The controller of a glass lifter sits outside its cabinet's front wall, under a cover that carries display and keys. Design that cover; 60 a year are needed. Positions are from the panel's centre, heights from its seat on the wall's gasket.

- Space on the wall: 100 x 140 mm.
- Four M4 screws at (±34, ±54) go through to the wall.
- Circuit board: 74 x 92 mm, with holes for 2.9 mm tapping screws at (±32, ±41).
- Three push keys stand 8 mm off the board at (-21, 39), (-21, -39) and (9, 36). Each works through a soft cap, 9 mm square with a 14 mm flange.
- Two digits, together 19 x 26 mm, centred at (-21, -16), and lamps at (-21, 8) and (-21, 23), show through one 30 x 63 mm pane, 1.5 thick.
- Rain, sun and knocks.

Sixty a year don't pay for a mould, and the inside is full of posts and openings, so the case is printed in nylon powder (PA12) and painted against sun and water.

It measures 86 x 126 x 20 mm with 3 mm walls. The 80 x 120 mm inside takes the board. Square corner bosses bring the M4 screws straight down to the wall, so tightening them doesn't bend the face. They stay 1.5 mm clear of the board, and the screw heads sink into 9 mm recesses.

Four 7 mm posts hang from the face and hold the board 9 mm below it. That leaves the 8 mm keys just short of their caps. Their 2.3 mm holes take the tapping screws from behind.

The face has three 10 mm square holes for the caps, and three openings 22 mm wide for digits and lamps. The bars between these give the pane, glued behind, more area to hold on to. The outer edge of the face is rounded by 2 mm.

The model, in CadQuery:

```python
"""Panel case."""

import cadquery as cq

PANEL_W = 86
PANEL_H = 126
PANEL_T = 20
PANEL_WALL = 3
PANEL_SCREWS = [(x, y) for x in (-34, 34) for y in (-54, 54)]
DISPLAY_X, PANEL_WINDOWS, PANEL_KEYS = -21, ((-16, 28), (8, 12), (23, 12)), [(-21, 39), (-21, -39), (9, 36)]
CONTROL_TOP = 8
CONTROL_HOLES = [(x, y) for x in (-32, 32) for y in (-41, 41)]


def disc(d, z0, z1, spots=((0, 0),)):
    return cq.Workplane("XY", origin=(0, 0, z0)).pushPoints(spots).circle(d / 2).extrude(z1 - z0)


def slab(w, h, z0, z1, r, spots=((0, 0),)):
    block = cq.Workplane("XY").box(w, h, z1 - z0, centered=(True, True, False)).edges("|Z").fillet(r).val()
    return cq.Workplane("XY", origin=(0, 0, z0)).pushPoints(spots).eachpoint(lambda loc: block.moved(loc), True)


ceiling = PANEL_T - PANEL_WALL
case = (
    slab(PANEL_W, PANEL_H, 0, PANEL_T, 8)
    .faces(">Z")
    .edges()
    .fillet(2)
    .cut(slab(PANEL_W - 2 * PANEL_WALL, PANEL_H - 2 * PANEL_WALL, 0, ceiling, 5))
    .union(slab(13, 13, 0, ceiling, 5, PANEL_SCREWS))
    .cut(disc(4.5, 0, PANEL_T, PANEL_SCREWS))
    .cut(disc(9, ceiling, PANEL_T, PANEL_SCREWS))
    .union(disc(7, CONTROL_TOP, ceiling, CONTROL_HOLES))  # board posts
    .cut(disc(2.3, CONTROL_TOP, ceiling + 1, CONTROL_HOLES))
)
for y, high in PANEL_WINDOWS:
    case = case.cut(slab(22, high, ceiling, PANEL_T, 1, [(DISPLAY_X, y)]))
case = case.cut(slab(10, 10, ceiling, PANEL_T, 1, PANEL_KEYS))

result = case
```
